In a window cleaning robot this plate closes two suction ducts and leads their air into a fan above. From the fan's axis and the plate's underside, the ducts are 45 mm wide, have round ends centred at X ±68 and stop 1.4 mm below under a 2 mm gasket; between them lies a 6.6 mm tube corridor with 1.8 mm walls. Above, the impeller's 29 mm inlet has a collar 31.4 mm across that ends at height 2.6, and its housing has a 64.4 mm bore and screws at (±15, ±38.2); gear drives push 16.4 mm necks through at X ±68, each sealed by a 28 mm foam ring squeezed from 2 to 1.4 mm on the plate's top, and rest at height 7.2 at (±43.5, ±9), and a circuit board at height 26.5 needs a post at (-38, 18.5) and brings down a 4.5 mm sensor hose at (-39.5, 0), ending at height 12. The four screws of the fan and the four at the drives' feet bite in chassis posts that meet the plate's underside. Suction is 3,200 Pa, the air is damp, and the yearly need is 30,000.

Suction helps the screws to seal: 3,200 Pa on about 5,800 mm² pulls the plate onto its gasket with only 19 N. So 1.8 mm of ABS is enough, moulded with every post upright and no side core.

- The inlet is a 29 mm circle crossed by a 12.6 mm bridge. The bridge covers the corridor, its walls and the gasket beside them, and leaves about 307 mm² open.
- A ring 2 mm high surrounds the impeller's collar with a 0.4 mm gap. This labyrinth limits the air that leaks back without touching the rotor.
- A second ring fits the housing's bore with 0.15 mm of play and so centres the fan over the labyrinth.
- Posts carry the drives' feet, and their screws pass right through.
- The standpipe for the sensor opens in a funnel. As the board goes down, the hose finds its tapered seat, where nobody could reach it by hand.

The part in FreeCAD (millimetres):

```python
"""Plenum lid. Heights count from the robot's origin: the plate's underside, the brief's zero, lies at Z 28."""

import math
import FreeCAD as App
import Part
from FreeCAD import Vector

DRAFT = 0.75  # on hidden moulded faces
PAD_X = 68
BIG, SMALL = (2.9, 2.3, 3.2, 6), (2.2, 1.75, 2.5, 5)
CORRIDOR = 6.6
PLENUM_Z, PLENUM_TOP, PLENUM_R = 28, 29.8, 23.5  # underside and top of the plenum lid
TAP_AT, TAP_D, TAP_TOP, TAP_SEAT_Z, TAP_BORE = (-39.5, 0), 8, 44.3, 39.5, 3  # the standpipe that takes the vacuum sensor's hose
CASE_HUB_R = 8.2
EARS_ON_PLENUM = [(-24.5, 9), (-24.5, -9)]
EAR_Z = (35.2, 37.4)
HOUSING_R = 34.5
HOUSING_WALL = 2.3
FAN_SCREWS = [(x, y) for x in (-15, 15) for y in (-38.2, 38.2)]
INLET_R = 14.5
FRONT_T = 1.2
LABYRINTH_GAP = 0.4
HOSE = (2.5, 4.5, 10)
MAIN_Z = 54.5
MAIN_LID_POST = (-38, 18.5)
PADS_AT = [(PAD_X, 0), (-PAD_X, 0)]


def slope(height, draft=DRAFT):
    return abs(height) * math.tan(math.radians(draft))


def posts(places, d, z0, z1, draft=DRAFT):
    """Round posts or holes, d across at z0, that narrow toward z1."""
    height, axis = abs(z1 - z0), Vector(0, 0, z1 - z0)
    if draft:
        end = d / 2 - slope(height, draft)
        return [Part.makeCone(d / 2, end, height, Vector(x, y, z0), axis) for x, y in places]
    return [Part.makeCylinder(d / 2, height, Vector(x, y, z0), axis) for x, y in places]


def pilots(places, screw, z0, z1):
    """Holes for thread-forming screws that enter at z0, with a lead-in; the deep ones taper."""
    draft = 0.6 if abs(z1 - z0) > 8.5 else 0
    bores = posts(places, screw[1] + 2 * slope(z1 - z0, draft) / 2, z0, z1, draft)
    return bores + posts(places, screw[1] + 0.7, z0, z0 + math.copysign(0.35, z1 - z0), 45)


def turned(*profile, at=(0, 0)):
    """Revolves an outline of (radius, height) about z."""
    x, y = at
    points = [Vector(x + r, y, z) for r, z in profile]
    face = Part.Face(Part.makePolygon(points + points[:1]))
    return face.revolve(Vector(x, y, 0), Vector(0, 0, 1), 360)


def hoop(inner, outer, z0, z1):
    """A round wall that stands on z0 and thins toward z1."""
    lean = slope(z1 - z0)
    return turned((inner, z0), (outer, z0), (outer - lean, z1), (inner + lean, z1))


def on_drives(places):
    """Places of the drive's frame, for both drives, in the robot's."""
    return [(s * (PAD_X + x), s * y) for s in (1, -1) for x, y in places]


def prism(*curves):
    """The plate's thickness of a closed outline drawn at PLENUM_Z."""
    wire = Part.Wire([c.toShape() for c in curves])
    return Part.Face(wire).extrude(Vector(0, 0, PLENUM_TOP - PLENUM_Z))


def slot(start, end, r):
    """A plate with round ends of radius r about start and end."""
    a, b = Vector(*start, PLENUM_Z), Vector(*end, PLENUM_Z)
    along = (b - a).normalize() * r
    side = Vector(-along.y, along.x, 0)
    return prism(
        Part.LineSegment(a - side, b - side),
        Part.Arc(b - side, b + along, b + side),
        Part.LineSegment(b + side, a + side),
        Part.Arc(a + side, a - along, a - side),
    )


thickness = PLENUM_TOP - PLENUM_Z
lid = slot((-PAD_X, 0), (PAD_X, 0), PLENUM_R)
lid = lid.fuse(Part.makeCylinder(HOUSING_R, thickness, Vector(0, 0, PLENUM_Z)))
for x, y in FAN_SCREWS:
    lid = lid.fuse(slot((x * 0.8, y * 0.8), (x, y), 3.5))
lid = lid.removeSplitter()

# the fan's inlet, either side of the corridor
inlet_x = (CORRIDOR + 6) / 2
inlet_y = math.sqrt(INLET_R**2 - inlet_x**2)
for s in (1, -1):
    low = Vector(s * inlet_x, -inlet_y, PLENUM_Z)
    high = Vector(s * inlet_x, inlet_y, PLENUM_Z)
    lid = lid.cut(prism(Part.Arc(low, Vector(s * INLET_R, 0, PLENUM_Z), high), Part.LineSegment(high, low)))
lid = lid.cut(posts(PADS_AT, 2 * (CASE_HUB_R + 0.2), PLENUM_Z, PLENUM_TOP, 0))

lid = lid.fuse(hoop(INLET_R + FRONT_T + LABYRINTH_GAP, INLET_R + FRONT_T + LABYRINTH_GAP + 1.2, PLENUM_TOP, PLENUM_TOP + 2))  # labyrinth round the impeller's eye
lid = lid.fuse(hoop(HOUSING_R - HOUSING_WALL - 1.4, HOUSING_R - HOUSING_WALL - 0.15, PLENUM_TOP, PLENUM_TOP + 1.5))  # centres the fan housing
lid = lid.fuse(posts(on_drives(EARS_ON_PLENUM), 6.6, PLENUM_TOP, EAR_Z[0]))
lid = lid.cut(posts(FAN_SCREWS + on_drives(EARS_ON_PLENUM), BIG[2] + 0.2, EAR_Z[0], PLENUM_Z))
lid = lid.fuse(posts([MAIN_LID_POST], 6.6, PLENUM_TOP, MAIN_Z))
lid = lid.cut(posts([MAIN_LID_POST], 3.6, PLENUM_Z, MAIN_Z - 8))
for hole in pilots([MAIN_LID_POST], SMALL, MAIN_Z, MAIN_Z - 6.5):
    lid = lid.cut(hole)
lid = lid.fuse(posts([TAP_AT], TAP_D, PLENUM_TOP, TAP_TOP))  # its funnel leads the hose into a tapered seat as the main board goes down
hose, bore = HOSE[1] / 2, TAP_BORE / 2
lid = lid.cut(turned((0, PLENUM_Z), (bore + slope(TAP_SEAT_Z - PLENUM_Z), PLENUM_Z), (bore, TAP_SEAT_Z), (hose - 0.25, TAP_SEAT_Z), (hose, TAP_TOP - 1.5), (hose + 0.7, TAP_TOP), (0, TAP_TOP),
                     at=TAP_AT))

result = lid.removeSplitter()
Part.show(result)
```
